Under the covers of a tracked mower stands a frame that keeps branches off the engine. Please design its side member; left and right are the same, so 600 a year.

Datum is the top of the front foot, with distances rearward and upward. The rear foot's top is at (1184, 230). The covers need the member's centre line to rise straight up from the front foot to (0, 150), climb to an apex at (694, 430), fall to (1184, 354) and drop to the rear foot. Corners may be rounded.

Cross members of 28.6 mm tube join it on the front slope, 32 and 70 mm before the apex, and another at the inside of the first corner. Both slopes carry screw tabs for the covers.

A person or a branch may bear on the apex with 1,000 N, all on one side. It is used outdoors.

One bent tube follows the whole line without a joint, so I take 28.575 mm S235 tube with a 3 mm wall, bent in one plane and powder coated after the frame is welded.

Treated as a plain beam on its two feet, the member sees 1,000 × 694 × 490 / 1184 = 287 N m at the apex. The section modulus is 1,400 mm³, so the stress would be 205 MPa in straight tube. The apex is bent to a radius of 60 mm, which raises it 1.17 times on the inside of the bend, to 240 MPa, just over the 235 MPa yield. The innermost fibres may therefore yield a little, but the tube does not fold: its plastic modulus of 1,970 mm³ bears 463 N m, 1.6 times the load. The welded feet and cross members help further.

All three bends have a centre-line radius of 60 mm, so one bending tool does them. At the apex such a bend takes up 16.5 mm of each slope. The nearest cross tube begins 17.7 mm away, so its notch meets straight tube. The ends are cut square for the foot plates.

CAD program (FreeCAD, mm):

```python
"""Cage rail, drawn flat: x runs rearward and y up. The top of the front foot lies at (636, 406.35)."""

import math

import FreeCAD as App
import Part
from FreeCAD import Vector

QUARTER = 6.35
SILL_Z = 400
DECK_Z = 630
CAGE_D = 28.575
CAGE_WALL = 3
CAGE_BEND = 60
RAIL = [(636, SILL_Z + QUARTER), (636, 556), (1330, 836), (1820, 760), (1820, DECK_Z + QUARTER)]
corners = [Vector(y, z, 0) for y, z in RAIL]

edges = []
start = corners[0]
for before, corner, after in zip(corners, corners[1:], corners[2:]):
    back = (before - corner).normalize()
    ahead = (after - corner).normalize()
    half = back.getAngle(ahead) / 2
    setback = CAGE_BEND / math.tan(half)
    bend_start = corner + back * setback
    bend_end = corner + ahead * setback
    bend_mid = corner + (back + ahead).normalize() * (CAGE_BEND / math.sin(half) - CAGE_BEND)
    edges.append(Part.LineSegment(start, bend_start).toShape())
    edges.append(Part.Arc(bend_start, bend_mid, bend_end).toShape())
    start = bend_end
edges.append(Part.LineSegment(start, corners[-1]).toShape())
path = Part.Wire(edges)


def sweep_circle(radius):
    profile = Part.Wire([Part.makeCircle(radius, corners[0], corners[1] - corners[0])])
    return path.makePipeShell([profile], True, False)


tube = sweep_circle(CAGE_D / 2).cut(sweep_circle(CAGE_D / 2 - CAGE_WALL))

result = tube
Part.show(result)
```
